Between the motor and the second gear of a robot vacuum's wheel drive sits a gear that turns freely on a fixed 2.5 mm steel pin, at about 2,250 rpm, greased and close enough to people that it must not whine. Measured from the inboard thrust face, the outboard one is at 12.7 mm; both are the ends of 5.4 mm bosses round the pin. A brass pinion (12 teeth, module 0.5, 15° right-hand helix, shift +0.3) lies from −1.2 to 3.8 mm at 12.42 mm centres and is to be slowed 3:1; a nylon spur wheel (49 teeth, module 0.5, shift −0.2) lies from 9.3 to 12.3 mm at 16 mm centres. On that second axis another pinion, 13.1 mm across, starts at 4.2 mm. A jam brings 0.087 N m, and the yearly need is 200,000.

Slowing 12 teeth by three takes a 36-tooth helical wheel, and 16 mm centres with 49 teeth leave 15 for the spur pinion. The two meshes lie at opposite ends of the pin, so a 9.1 mm neck joins them in one piece.

Acetal slides well on steel, and runs as an unlike material against both brass and nylon. The body is injection moulded with its spur teeth. The helical teeth are then hobbed on the bore, because this fast mesh decides the noise.

The wheel is 4 mm wide and ends at 3.3 mm, 0.9 mm short of the neighbouring pinion that it passes under. Its web is 1.8 mm thick, which spares it a solid 4 mm section, and the gate stubs stay inside its dish. The neck's wall is thicker, at 3.25 mm, and cools last. The gates lie right under it, but at 1.4 mm they are less than half as thick, so they freeze first and the neck may hold voids: the first mouldings are to be cut through there. If voids show, the spur teeth must run on down to the wheel in place of the neck, which leaves a 1.9 mm wall under them. The bore is 2.6 mm. Small raised rings take the thrust, and the length of 12.3 mm leaves 0.4 mm of end play.

CAD program (CadQuery, mm):

```python
"""First gear. Its axis is z, which points outboard; the inboard thrust face lies at z = 26.7, and the gear is drawn midway in its end play."""

import math
import cadquery as cq

DRAFT = 1
LEAD_IN = 0.3
ROOT_R = 0.5  # inside corners of the mouldings
STAGES = [(0.5, 12, 36, 0.3, 15), (0.5, 15, 49, 0.2, 0)]
PRESSURE_ANGLE = 20
BACKLASH = 0.12  # in each mesh
ROOT_FILLET = (0.42, 0.3)  # modules up the flank, and along the root
PINION_Z, WHEEL_Z = (35, 39), (26, 30)
GEAR_WEB = 1.8
GEAR_RIM = 2.7  # modules under the root
GATES = (4.2, 1.4)  # ring radius and diameter of the three gates on the web of a compound gear: their stubs stay in the dish, where nothing passes
STUB_DRAFT = 3
THRUST_RING = (4.6, 0.2)  # diameter and height, on the pinion's end and on the web of a compound gear
GEAR_BORE = 2.6


def tan(degrees):
    return math.tan(math.radians(degrees))


def polar(radius, degrees):
    return radius * math.cos(math.radians(degrees)), radius * math.sin(math.radians(degrees))


def pitch_radius(module, teeth, helix=0):
    return module * teeth / 2 / math.cos(math.radians(helix))


GEAR_WEB_Z = ((sum(WHEEL_Z) - GEAR_WEB) / 2, (sum(WHEEL_Z) + GEAR_WEB) / 2)
GEAR_SPAN = (GEAR_WEB_Z[0] - THRUST_RING[1], PINION_Z[1] + THRUST_RING[1])


def turned(points):
    """A section (radius, z), revolved about an upright axis."""
    return cq.Workplane("XZ").polyline(points).close().revolve(360, (0, 0, 0), (0, 1, 0))


def gear_radii(module, teeth, shift, helix=0):
    """Root, pitch and tip radius."""
    r = pitch_radius(module, teeth, helix)
    return r - module * (1.25 - shift), r, r + module * (1 + shift)


def gear_outline(z, module, teeth, shift, helix=0):
    """Involute teeth with rounded roots, the first on +x."""
    root, pitch, tip = gear_radii(module, teeth, shift, helix)
    pressure = math.atan(tan(PRESSURE_ANGLE) / math.cos(math.radians(helix)))
    base = pitch * math.cos(pressure)
    involute = lambda angle: math.tan(angle) - angle
    at_base = (math.pi / 2 + 2 * shift * tan(PRESSURE_ANGLE)) / teeth - BACKLASH / (4 * pitch) + involute(pressure)
    half = lambda r: math.degrees(at_base - involute(math.acos(min(base / r, 1))))
    low, blend = root + ROOT_FILLET[0] * module, math.degrees(ROOT_FILLET[1] * module / root)
    start = max(base, low)
    radii = [start + (tip - start) * k for k in (0, 0.15, 0.4, 0.7, 1)]
    step, foot = 360 / teeth, half(root) + blend
    wire = cq.Workplane("XY", origin=(0, 0, z)).moveTo(*polar(root, -foot))
    for k in range(teeth):
        middle = 360 * k / teeth
        rising, falling = ([polar(r, middle + way * half(r)) for r in radii] for way in (-1, 1))
        toes = [polar(low, middle + way * half(low)) for way in (-1, 1)]
        wire = wire.bezier([polar(root, middle - foot), polar(root, middle - half(root)), toes[0]])
        if start > low:
            wire = wire.lineTo(*rising[0])
        wire = wire.spline(rising).threePointArc(polar(tip, middle), falling[-1]).spline(falling[::-1])
        if start > low:
            wire = wire.lineTo(*toes[1])
        wire = wire.bezier([toes[1], polar(root, middle + half(root)), polar(root, middle + foot)])
        wire = wire.threePointArc(polar(root, middle + step / 2), polar(root, middle + step - foot))
    return wire.close()


def twist(module, teeth, helix, length):
    """Degrees by which helical teeth turn over that length."""
    return math.degrees(length * tan(helix) / pitch_radius(module, teeth, helix))


def toothed(module, teeth, shift, helix, z0, z1):
    outline = gear_outline(z0, module, teeth, shift, helix)
    if helix:
        return outline.twistExtrude(z1 - z0, twist(module, teeth, helix, z1 - z0))
    return outline.extrude(z1 - z0)


def pinion_of(stage):
    module, teeth, _, shift, helix = STAGES[stage]
    return module, teeth, shift, helix


def wheel_of(stage):
    module, _, teeth, shift, helix = STAGES[stage]
    return module, teeth, -shift, -helix


# inside the rim of the wheel
rim = gear_radii(*wheel_of(0))[0] - GEAR_RIM * STAGES[0][0]
hub = gear_radii(*pinion_of(1))[2] + 0.2

# from the wheel's faces down to its web: a dish, and a ring groove round the hub
(face0, face1), (web0, web1) = WHEEL_Z, GEAR_WEB_Z
dish = turned([(0, face0), (rim, face0), (rim - 0.2, web0), (0, web0)]).faces(">Z").edges().fillet(ROOT_R)
groove = (
    turned([(hub, face1), (rim, face1), (rim - 0.2, web1), (hub + 0.2, web1)])
    .faces("<Z")
    .edges()
    .fillet(ROOT_R)
)

gate_stubs = (
    cq.Workplane("XY", origin=(0, 0, web0))
    .polarArray(GATES[0], 0, 360, 3)
    .circle(GATES[1] / 2)
    .extrude(face0 - web0, taper=STUB_DRAFT)
)
neck = cq.Workplane("XY", origin=(0, 0, face1)).circle(hub).extrude(PINION_Z[0] - face1, taper=DRAFT)
thrust_rings = (
    cq.Workplane("XY", origin=(0, 0, GEAR_SPAN[0]))
    .circle(THRUST_RING[0] / 2)
    .extrude(GEAR_SPAN[1] - GEAR_SPAN[0])
)

# a hole with a lead-in at both ends
r, (mouth, end) = GEAR_BORE / 2, GEAR_SPAN
bore = turned([
    (0, mouth), (r + LEAD_IN, mouth), (r, mouth + LEAD_IN),
    (r, end - LEAD_IN), (r + LEAD_IN, end), (0, end),
])

# the wheel of one stage with the pinion of the next
result = (
    toothed(*wheel_of(0), *WHEEL_Z)
    .cut(dish)
    .cut(groove)
    .union(gate_stubs)
    .union(neck)
    .union(toothed(*pinion_of(1), *PINION_Z))
    .union(thrust_rings)
    .cut(bore)
)
```
